In a welding gun's electric cylinder, a motor stands beside a ball screw and drives it by a toothed belt; this part joins the two. The screw's bearing block and the motor's flange sit on the same plane, and the pulleys begin 17 mm beyond it. From the screw's axis, the block has M8 threads at (±42, ±12) mm. The motor's axis is at (0, 112.5), with an 80 mm spigot 9 mm long and M8 screws at ±48 mm each way. A 38 mm lock nut on the screw needs room. The bearing's outer ring, 57 mm across, lies flush with the block's face, and the plate keeps it in: as the gun closes, the screw thrusts it against the plate with 8.5 kN, and with 12 kN at peak. A belt cover is held by M6 screws at x = ±48 and y = −30, 40 and 140. The belt pulls with about 600 N and must be tensioned by moving the motor 2 mm either way. 400 a year.

Block and motor share a plane, so one flat plate carries both. The pulleys leave 17 mm; I use 15 mm mild steel, which clears them by 2 mm. Outline and the two large openings are cut by laser, the rest is machined, and the plate is blackened.

To tension the belt, the whole plate slides on the block with the motor on it. The four block screws therefore pass through slots with 2 mm of travel each way. Their heads sink into the side toward the pulleys, where nothing may stand out. At 20 kN each, and with the ball screw's peak thrust taken off, the screws hold (4 × 20 − 12) × 0.12 = 8.2 kN by friction, far above the belt's pull.

Without washers, the plate does not bear those 20 kN: beside its slot each head rests on only 23 mm², and presses the mild steel there with about 870 MPa, where it takes some 490. So the counterbores are 16 mm wide and 10 mm deep, for a hardened washer 15 mm across and 1.6 mm thick under each head. It rests on 77 mm², which brings the pressure down to 260 MPa, and the heads still lie 0.4 mm below the face.

The motor's spigot sits in a seat 10 mm deep, with a 60 mm opening for its shaft. A 46 mm hole clears the lock nut and still does when the plate moves. The plate then still covers 3.5 mm of the bearing's ring. At peak, half the thrust acts 26 mm from the screws on each side: 6 kN × 26 mm = 156 Nm. Counting only 19 mm of plate above and below the hole, that bends it with about 110 MPa, half of what mild steel bears. The motor's and the cover's threads go right through the plate.

The part in OpenSCAD (millimetres):

```openscad
// Gun motor plate. Z is the ball screw's axis; the side toward the pulleys lies on z = 0, and block and motor sit on z = 15.

$fn = 96;
eps = 0.01;

LEAD_IN = 1;
CLEARANCE = 9;  // M8

MOTOR_SPIGOT = 9;
GUN_MOTOR_SPIGOT = 80;
GUN_MOTOR_HOLES = 48;
GUN_MOTOR_M = 8;

BELT_CENTRES = 112.5;
MOTOR_PLATE_Z = 427;
BLOCK_Z = 442;
BELT_TAKE_UP = 2;  // the motor plate slides this far each way on its slots, to tension the belt
BLOCK_WASHER = 15;  // hardened; it lies on the counterbore's floor and spreads the head's load beside the slot
BLOCK_GRIP = 5;
BLOCK_BOLTS = grid([-42, 42], [-12, 12]);
BELT_COVER_M = 6;
BELT_COVER_BOLTS = grid([-48, 48], [-30, 40, 140]);

thickness = BLOCK_Z - MOTOR_PLATE_Z;

function grid(xs, ys) = [for (x = xs, y = ys) [x, y]];

module oblong(x0, x1, y0, y1, r) {
    hull()
        for (x = [x0 + r, x1 - r], y = [y0 + r, y1 - r])
            translate([x, y]) circle(r);
}

module through(spots, d) {
    for (p = spots)
        translate([p[0], p[1], -eps])
            cylinder(h = thickness + 2 * eps, d = d);
}

// A milled round: its floor lies on z = 0, and it is open for depth above, with a lead-in at that height.
module seat(d, depth) {
    cylinder(h = depth + eps, d = d);
    translate([0, 0, depth - LEAD_IN])
        cylinder(h = LEAD_IN + eps, r1 = d / 2, r2 = d / 2 + LEAD_IN + eps);
}

module slot(d, reach, height) {
    translate([0, 0, -eps])
        linear_extrude(height + eps)
            hull()
                for (y = [-reach, reach])
                    translate([0, y]) circle(d = d);
}

// Counterbored slots along y, with room for a washer under each head.
module slotted(spots, reach) {
    for (p = spots)
        translate([p[0], p[1], 0]) {
            slot(BLOCK_WASHER + 1, reach, thickness - BLOCK_GRIP);
            slot(CLEARANCE, reach, thickness + 0.5);
        }
}

difference() {
    linear_extrude(thickness)
        oblong(-62, 62, -42, 175, 6);

    through([[0, 0]], 46);
    through([[0, BELT_CENTRES]], 60);

    translate([0, BELT_CENTRES, thickness - MOTOR_SPIGOT - 1])
        seat(GUN_MOTOR_SPIGOT, MOTOR_SPIGOT + 1);
    translate([0, BELT_CENTRES, 0])
        through(grid([-GUN_MOTOR_HOLES, GUN_MOTOR_HOLES], [-GUN_MOTOR_HOLES, GUN_MOTOR_HOLES]), GUN_MOTOR_M);

    slotted(BLOCK_BOLTS, BELT_TAKE_UP);
    through(BELT_COVER_BOLTS, BELT_COVER_M);
}
```
